Tyre for the driven wheels of an indoor toy car, which weighs 370 g with its load and runs on hard floors and short carpet.

It goes on a plastic rim 20.4 mm wide. The rim's seat is 40.8 mm across at the lips and rises to 41.2 mm beside a central ridge; the ridge is 42.0 mm across and 1 mm wide on top, with sloping flanks. The axle should ride 24 to 26 mm above the floor.

Up to 1.6 N of thrust comes from the motor at stall, and up to 1.7 N of weight rests on each tyre. A leaning child adds 32 N. The tyre must grip well, stay on the rim while it does so, and go on by hand at assembly without adhesive. 40,000 a year.

Grip comes first, so the tyre is soft natural rubber, 50 Shore A, pressed in a mould. It is 49.5 mm across as moulded and about 50.3 mm once stretched onto the rim, which puts the axle about 25.2 mm up.

Its bore is moulded at 40.0 mm, 2 per cent under the rim's lips. Stretched on, it holds by its own tension. A groove in the middle, 0.6 mm deep, takes the rim's ridge and stops the tyre from creeping sideways. Soft rubber comes off the mould's core over such a shallow undercut.

The tyre is 20 mm wide, so 0.2 mm of rim shows at each side and guards its edges. The tread has 36 crosswise ribs, 1.8 mm wide and 0.9 mm high, which give carpet something to catch on. Under them 3.9 mm of solid rubber remains, enough to carry the lean without air or foam.

The model, in CadQuery:

```python
"""Rear tyre. Soft rubber, 50 Shore A, for grip."""

import cadquery as cq

TYRE_W = 20
RIDGE_H = 0.6  # the ridge that locates the tyre
RIDGE_W = 1
TYRE_STRETCH = 0.02
TREAD_H = 0.9
TREAD_W = 1.8
REAR_D = 49.5
REAR_TREADS = 36
REAR_RIM_D = 40.8


def half_section(points):
    """A profile of (radius, z) to revolve."""
    return cq.Workplane("XZ").polyline(points).close()


def tread(d, count):
    """A tyre's outline with its crosswise ribs."""
    root = d / 2 - TREAD_H
    return (
        cq.Workplane("XY")
        .circle(root)
        .extrude(TYRE_W / 2, both=True)
        .polarArray(root, 0, 360, count)
        .rect(4 * TREAD_H, TREAD_W)
        .extrude(TYRE_W / 2, both=True)
        .intersect(cq.Workplane("XY").circle(d / 2).extrude(TYRE_W, both=True))
    )


d = REAR_D
treads = REAR_TREADS
rim_d = REAR_RIM_D
ridge = RIDGE_H

bore = rim_d / 2 * (1 - TYRE_STRETCH)
groove = [(bore, RIDGE_W / 2 + ridge), (bore + ridge, RIDGE_W / 2)]
core = half_section(
    [(0, TYRE_W), (bore, TYRE_W), *groove, *[(r, -z) for r, z in reversed(groove)], (bore, -TYRE_W), (0, -TYRE_W)]
).revolve(360, (0, 0, 0), (0, 1, 0))

result = tread(d, treads).cut(core)
```
